A small compass needs a scale under its needle, on which the user sets off the difference between magnetic and true north, up to 20 degrees either way. The scale is glued to the flat floor of a round well, 31 mm across. From the well's centre, a steel collar 2.8 mm across and 0.8 mm high stands up through it, and a round notch 2.5 mm across is centred 15.2 mm to the north. The needle is 29 mm long, turns 2.5 mm above the floor, and is read at its tail, to the south. A bar 4 mm wide hides the north-south line from above, except beyond 11.2 mm south, yet the user must still see which way is north. North must be true to the notch within half a degree. The well is sealed and dry; 300 are needed a year.

North has to come from the notch, so outline and scale are laser cut and engraved from one zero in 0.5 mm card, which is non-magnetic and glues well.

A round tab, 2.4 mm across, sits in the notch, and a 2.9 mm hole fits over the collar. Each has 0.05 mm of play to a side, so the card can turn by 0.1 / 15.2, or 0.4°. The disc is 30.5 mm across and clears the wall by 0.25 mm, so only tab and collar locate it.

Ticks stand every 5°, 1.3 mm apart at the needle's end, and every third one is longer. They run out to 14.8 mm, just past the tail's point at 14.5 mm. Eight long lines mark the winds.

The arrowhead's barbs reach 3.5 mm to each side, so they show beyond the 2 mm that the bar hides. Lines are 0.2 mm wide and 0.3 mm deep, which leaves 0.2 mm of card.

The model, in CadQuery:

```python
"""Compass card."""

from math import hypot
import cadquery as cq

NOTCH_D, NOTCH_X = 2.5, 15.2  # at the north of the well; it keys the card
LINE_W, LINE_DEPTH = 0.2, 0.3
CARD_D, CARD_T, CARD_PLAY = 30.5, 0.5, 0.1  # the play is at the pivot's collar and at the tab
ROSE_R, ROSE_STEP = (3, 12, 13, 14.8), 5  # inner ends of the winds, long ticks and short ticks, outer end; degrees a tick
NORTH_MARK = (7, 3.5)  # barb of the card's arrowhead, which stands out on both sides of the bar above
COLLAR_D = 2.8


def rose_lines():
    """Eight winds, an arrowhead at north, and a scale of degrees on which the variation is set off."""
    wind, long, short, rim = ROSE_R
    lines = []
    for inner, start, step in (
        (wind, 0, 45),
        (long, 15, 45),
        (long, 30, 45),
        (short, ROSE_STEP, 15),
        (short, 2 * ROSE_STEP, 15),
    ):
        lines.append(
            cq.Workplane("XY", origin=(0, 0, CARD_T))
            .polarArray((inner + rim) / 2, start, 360, 360 // step)
            .rect(rim - inner, LINE_W)
            .extrude(-LINE_DEPTH)
        )
    x, y = NORTH_MARK
    for barb_y in (y, -y):
        plane = cq.Plane(origin=(x, barb_y, CARD_T), xDir=(long - x, -barb_y, 0), normal=(0, 0, 1))
        lines.append(
            cq.Workplane(plane)
            .rect(hypot(long - x, barb_y), LINE_W, centered=(False, True))
            .extrude(-LINE_DEPTH)
        )
    return lines


def card_blank():
    tab = cq.Workplane("XY").center(NOTCH_X, 0).circle((NOTCH_D - CARD_PLAY) / 2).extrude(CARD_T)
    collar = cq.Workplane("XY").circle((COLLAR_D + CARD_PLAY) / 2).extrude(CARD_T)
    return cq.Workplane("XY").circle(CARD_D / 2).extrude(CARD_T).union(tab).cut(collar)


card = card_blank()
for line in rose_lines():
    card = card.cut(line)

result = card
```
